At each end of an outdoor vehicle's deck frame, two cross members tie a pair of 20 mm square steel uprights together. The uprights' inner faces are 182 mm apart and their edges are rounded to 2 mm. When people lift the vehicle by handles on the uprights, a member may be squeezed lengthwise with up to 600 N. The upper one lies right under the deck's sheet, in line with side rails 15 mm high. The whole frame is powder coated once it is joined. Yearly need: 200.

The load is tiny: 600 N on the 101 mm² of a 15 x 2 mm square tube is 6 MPa. So the section follows the neighbours. At 15 mm it is level with the side rails, shares their stock, and fits on the flat of a 20 mm upright inside its rounded edges, where a weld runs well.

It is sawn square to 182 mm and welded between the uprights. That closes both ends, and gas heated by the last weld would blow through the seam. One 4 mm hole in the middle of one wall lets it out. It goes through that wall only and is turned downward in the frame, so rain doesn't stand in it. Mild steel matches the uprights and needs no special filler.

The model, in FreeCAD:

```python
"""Deck bar."""

import FreeCAD as App
import Part
from FreeCAD import Vector

TUBE, RAIL, WALL = 20, 15, 2
LEG_Y = 101
CROSS_L = 2 * LEG_Y - TUBE


def square_tube(size, length):
    """A square tube along z, centred on the origin."""
    inner = size - 2 * WALL
    outside = Part.makeBox(size, size, length, Vector(-size / 2, -size / 2, -length / 2))
    corners = [e for e in outside.Edges if e.BoundBox.ZLength > length / 2]
    outside = outside.makeFillet(WALL, corners)
    inside = Part.makeBox(inner, inner, length, Vector(-inner / 2, -inner / 2, -length / 2))
    return outside.cut(inside)


VENT_HOLE = 4  # lets welding gas out of a closed tube

bar = square_tube(RAIL, CROSS_L)
vent = Part.makeCylinder(VENT_HOLE / 2, WALL + 2, Vector(0, -RAIL / 2 - 1, 0), Vector(0, 1, 0))
bar = bar.cut(vent)

result = bar
Part.show(result)
```
